People near a collaborative robot must see its state from every side. A light-passing ring round the tool end does this.

- It sits on an aluminium seat of Ø79.9, 7 mm wide, between two faces of Ø84. It is put on axially, over a Ø75.9 spigot, before the second face arrives.
- Six holes of Ø5.5 in the seat, evenly spaced on its middle line, let out the lamps' light.
- The ring should look dark when the lamps are off.
- It also has to close the holes against dust and splashes, and survive knocks from workpieces.
- It carries no other load, and must not hold the two faces apart.
- 400 a year, without money for a mould.

Smoked polycarbonate looks dark until a lamp shines through it, and it takes knocks that would crack acrylic. At 400 a year a plain ring can be turned from tube, so it needs no mould.

The bore is Ø80, a close slip fit on the Ø79.9 seat. Clear silicone fills that gap, holds the ring and seals the six holes without blocking their light. The ring is 6.8 mm wide in a 7 mm space. This 0.2 mm of play ensures that the second face stops on the end of the aluminium seat and not on the plastic.

The outside is Ø85, which gives a wall of 2.5 mm and stands 0.5 mm proud of the faces, so that the light also shows at a slant. All edges are broken by 0.3 mm. The section is a plain rectangle, so the ring fits either way round.

CAD program (CadQuery, mm):

```python
"""Status ring."""

import cadquery as cq

EDGE = 0.3  # broken edge
STATUS_D, STATUS_SEAT, STATUS_WIDE = 85, 80, 7

result = (
    cq.Workplane("XY", origin=(0, 0, 0.1 - STATUS_WIDE))
    .circle(STATUS_D / 2)
    .circle(STATUS_SEAT / 2)
    .extrude(STATUS_WIDE - 0.2)
    .edges("%CIRCLE")
    .chamfer(EDGE)
)
```
